The sloping skirt of a kiosk robot ends in a square opening, with a round white tube rising through it. A flat cover has to close the space between them.

Measured from the tube's axis and the cover's underside:
- the tube is 200 mm in outside diameter and passes right through;
- the skirt's four upper edges lie about 115 out and 1 to 2 below;
- a steel plate lies 15 below, with M4 threads at (±68, ±97) and (±86, ±86), and 15 mm spacers stand on them;
- a leaning hand may press anywhere with 100 N.

It is in plain view, its edge included, and should be white like its neighbours. It stays indoors. Yearly need: 10.

The cover is a frame with little material at the middle of each side: a 230 mm square, to meet the skirt's edges, less a 200.6 mm hole for the tube leaves 14.7 mm.

I make it 12 mm thick. On the longest free side, 172 mm between screws, 100 N in the middle gives 4.3 N m. A section of 14.7 x 12 mm then sees about 12 MPa, which ABS carries.

White ABS plate is coloured right through, so the visible edge needs sanding but no paint. The outline, the hole and eight 4.5 mm screw holes are CNC-milled in one clamping, with no mould to pay for at ten a year. A laser won't do: it melts and chars ABS this thick, and the fumes are toxic. The outer corners have a 6 mm radius.

The part in CadQuery (millimetres):

```python
"""Deck."""

import cadquery as cq

SEAM = 0.3
CLEAR = {2: 2.4, 3: 3.4, 4: 4.5, 5: 5.5, 8: 8.4}
DECK = 230
DECK_T = 12
DECK_SCREWS = [(u * x, v * y) for x, y in ((68, 97), (86, 86)) for u in (-1, 1) for v in (-1, 1)]
WAIST_D = 200

result = (
    cq.Workplane("XY")
    .rect(DECK, DECK)
    .extrude(DECK_T)
    .edges("|Z")
    .fillet(6)
    .cut(cq.Workplane("XY").circle(WAIST_D / 2 + SEAM).extrude(DECK_T))
    .cut(cq.Workplane("XY").pushPoints(DECK_SCREWS).circle(CLEAR[4] / 2).extrude(DECK_T))
)
```
